Two round lens frames fold face to face and open side by side. This part links their hinges. 200 a year.

Datum: midpoint between the hinges, Y through both, X away from the folded lenses.

- Hinge axes run along Z at Y = ±13.9, on 2.3 mm journals.
- The frames' knuckles bear at Z = +1.2 (hinge at +Y) and Z = -1.2 (at -Y). Screw heads bear 3.2 mm behind those faces.
- Folded, both frames are 20 mm in radius, centred at X = -16.6. Each hinge should then rest on the opposite frame.
- Each knuckle has a half-round notch 0.8 mm deep. Seen from the knuckle, it runs clockwise from a stop face 25 degrees clockwise of straight outward from the lens. That face reaches 2.3 mm radius.
- Opening turns this part 90 degrees anticlockwise in each notch, up to the stop.
- 5 N on the far frame, 66.6 mm from a hinge, must not bend it.

5 N at 66.6 mm is 333 N mm. In a 2.2 mm round arch that makes 318 MPa, so the metal must be hard and stay hard. Soldered eyes would soften nickel silver, so arch and eyes are milled in one piece from hard flat bar with a yield of 450 MPa, alike from both sides.

The arch rises 5.5 mm, which carries its middle 1 mm clear of the folded frames. It blends into the eyes with 0.75 mm fillets, which suit a ball mill. The eyes are 3.3 mm across, so each just touches the opposite frame when folded.

Each eye has a dog 0.8 mm high that runs on the notch's floor. It covers 80 degrees, which leaves 10 to spare after the 90 of swing. A nose out to 2.3 mm radius matches the knuckle's stop face. The dog's root is the weakest place, at an estimated 6 N on the far frame, and should be tested. The bores are reamed to 2.35 mm.

The part in FreeCAD (millimetres):

```python
"""Bridge. A round arch that blends into an eye at each end; the eyes' dogs point opposite ways."""

from math import acos, cos, degrees, radians, sin

import FreeCAD as App
import Part
from FreeCAD import Vector

RIM_D = 40
BARREL_D, EYE_L, JOINT_Z = 3.3, 3.2, 1.2  # eyes and knuckles, and the plane in which they meet
SWING = 90  # each pivot, from stop to stop; open, the lenses are 61 apart
DOG_H, DOG_ARC = 0.8, 80  # the eye's dog runs on the floor of a half-round notch, with 10 degrees to spare when folded
STOP_TURN = -25  # the open stop's face, from straight outward
NOSE_R, NOSE_ARC = 2.3, 14  # noses on dog and knuckle widen that face to 0.9 mm2: 210 MPa with 5 N on the far rim
PIVOT_BORE = 2.35
BRIDGE_SPAN = 80
BRIDGE_D, BRIDGE_RISE, BLEND = 2.2, 5.5, 0.75
RIM_R, BARREL_R = RIM_D / 2, BARREL_D / 2
PIVOT_R = RIM_R + BARREL_R
PIVOT_Y = PIVOT_R * sin(radians(BRIDGE_SPAN / 2))
DOG_TURN = STOP_TURN - SWING  # the dog's stop face, folded


def polar(r, angle):
    return Vector(r * cos(radians(angle)), r * sin(radians(angle)), 0)


# x points outward, z from the joint plane to the dog
EYES = [
    App.Placement(
        Vector(0, side * PIVOT_Y, side * JOINT_Z),
        App.Rotation(Vector(0, 0, 1), side * BRIDGE_SPAN / 2)
        * App.Rotation(Vector(1, 0, 0), 0 if side > 0 else 180),
    )
    for side in (-1, 1)
]


def cylinder(plane, r, bottom, height):
    """A cylinder on the eye's axis, its bottom measured from the joint plane."""
    solid = Part.makeCylinder(r, height, Vector(0, 0, bottom))
    solid.Placement = plane
    return solid


def nose(plane, turn):
    """A blunt nose from that angle on, its flanks tangent to the round barrel."""
    flank = degrees(acos(BARREL_R / NOSE_R))
    outline = Part.makePolygon([
        Vector(0, 0, 0),
        polar(BARREL_R, turn - flank),
        polar(NOSE_R, turn),
        polar(NOSE_R, turn + NOSE_ARC),
        polar(BARREL_R, turn + NOSE_ARC + flank),
        Vector(0, 0, 0),
    ])
    solid = Part.Face(outline).extrude(Vector(0, 0, 3 * EYE_L))
    solid.Placement = plane * App.Placement(Vector(0, 0, -1.5 * EYE_L), App.Rotation())
    return solid


def notch(plane):
    """The room beside the dog, above the joint plane."""
    centre = Vector(0, 0, 0)
    start = polar(BARREL_D, DOG_TURN)
    middle = polar(BARREL_D, DOG_TURN + (360 - DOG_ARC) / 2)
    end = polar(BARREL_D, DOG_TURN - DOG_ARC)
    outline = Part.Wire([
        Part.LineSegment(centre, start).toShape(),
        Part.Arc(start, middle, end).toShape(),
        Part.LineSegment(end, centre).toShape(),
    ])
    solid = Part.Face(outline).extrude(Vector(0, 0, 2 * EYE_L))
    solid.Placement = plane
    return solid


arch = Part.Arc(Vector(0, PIVOT_Y, 0), Vector(BRIDGE_RISE, 0, 0), Vector(0, -PIVOT_Y, 0)).toShape()
tangent = arch.tangentAt(arch.FirstParameter)
section = Part.Circle(Vector(0, PIVOT_Y, 0), tangent, BRIDGE_D / 2).toShape()
bridge = Part.Face(Part.Wire(section)).revolve(
    arch.Curve.Center, arch.Curve.Axis, degrees(arch.LastParameter - arch.FirstParameter)
)
for eye in EYES:
    bridge = bridge.fuse(cylinder(eye, BARREL_R, -1.5 * EYE_L, 3 * EYE_L))
bridge = bridge.removeSplitter()
# the seams between arch and eyes
seams = [edge for edge in bridge.Edges if isinstance(edge.Curve, Part.BSplineCurve)]
bridge = bridge.makeFillet(BLEND, seams)

for eye in EYES:
    above = cylinder(eye, BARREL_D, DOG_H, 2 * EYE_L)
    below = cylinder(eye, BARREL_D, -2 * EYE_L, EYE_L)
    bridge = bridge.fuse(nose(eye, DOG_TURN - NOSE_ARC)).removeSplitter()
    bridge = bridge.cut(above).cut(below).cut(notch(eye))
for eye in EYES:
    bridge = bridge.cut(cylinder(eye, PIVOT_BORE / 2, -1.5 * EYE_L, 3 * EYE_L))

result = bridge.removeSplitter()
Part.show(result)
```
